What touches the floor in our vacuum robot is the working surface of one brush roller, and that surface is your part. It goes on a plastic core 154 mm long, 20.2 mm across at its idle end, which is on the robot's right, and tapering to 17 mm 3 mm before the driven end, where it draws in to 14.4 mm.

The roller turns at 1,200 rpm with 0.05 N m in a chamber of 20.3 mm radius. Its axis runs 18.2 mm above a hard floor, and the surface should just brush it. Dirt must be thrown rearward and gathered toward the middle, where the suction mouth is 62 mm wide. Hair should be easy to pull off. The robot must not hum from the roller striking the floor.

It sees grit, crumbs and damp. One per robot, 50,000 a year.

Bristles hold hair, so I use rubber blades. They are moulded in TPE over the core together with a sleeve, which bonds the whole length and carries the torque.

The blades reach a radius of 19 mm. That is 0.8 mm more than the axis height, so they bend lightly on a hard floor, and 1.3 mm remains to the chamber. They taper from 1.9 mm at the sleeve to 1.2 mm at the tip, so the bend spreads over their inner half instead of gathering at the root.

Four blades run as chevrons, each half twisted by 90°. The slant moves dirt toward the middle, and a blade meets the floor bit by bit over 90° of turn instead of in one slap.

A smaller twist would let the roller hum. Each point of a blade drags for about 33° of turn, so with a twist of 36° a blade is on the floor for about 69° of the 90° to the next one, and then nothing touches for 21°. At 1,200 rpm that is 80 strikes a second. With 90° each half reaches round to where the next blade starts, so that the same length of blade, about 55 mm in all, touches the floor at every moment.

The sleeve is 23 mm across and leaves 2 mm of core bare at each end. Over the tapered core its wall grows from 1.4 to 3 mm, and to 3.4 mm in the last millimetre. The twist needs two mould halves and two slides that meet along the blades. At 90° they still draw, but in places the blades' taper, 2.7° a side, is all the draft they have.

The part in CadQuery (millimetres):

```python
"""Roller blades."""

from math import radians, tan
import cadquery as cq

DRAFT = 0.6
ROLLER_R = 19.0
ROLLER_X = (-84.0, 70.0)


def lean(height, draft=DRAFT):
    return abs(height) * tan(radians(draft))


def core_profile():
    """Outline of the roller's core along z, which runs from the idle end."""
    length = ROLLER_X[1] - ROLLER_X[0]
    return [(10.1, 0), (10.1 - lean(length - 3), length - 3), (7.2, length)]


BLADES, BLADE_TWIST = 4, 90.0  # each half reaches round to the next blade, so that the roller doesn't hum


def make_roller_blades():
    """Chevron rubber blades on a sleeve."""
    length = ROLLER_X[1] - ROLLER_X[0]
    sleeve = cq.Workplane("XY", origin=(0, 0, 2)).circle(23 / 2).extrude(length - 4)
    half = (
        cq.Workplane("XY", origin=(0, 0, length / 2))
        .polyline([(10.6, -1), (ROLLER_R - 0.02, -0.6), (ROLLER_R - 0.02, 0.6), (10.6, 1)])
        .close()
        .twistExtrude(length / 2 - 2.5, BLADE_TWIST)
    )
    mirrored = half.mirror("XY", (0, 0, length / 2))
    blades = cq.Workplane("XY")
    for k in range(BLADES):
        for h in (half, mirrored):
            blades.add(h.rotate((0, 0, 0), (0, 0, 1), 360 * k / BLADES))
    core = (
        cq.Workplane("XZ")
        .polyline([(0, 0), *core_profile(), (0, length)])
        .close()
        .revolve(360, (0, 0), (0, 1))
    )
    return sleeve.union(blades).cut(core)


result = make_roller_blades()
```
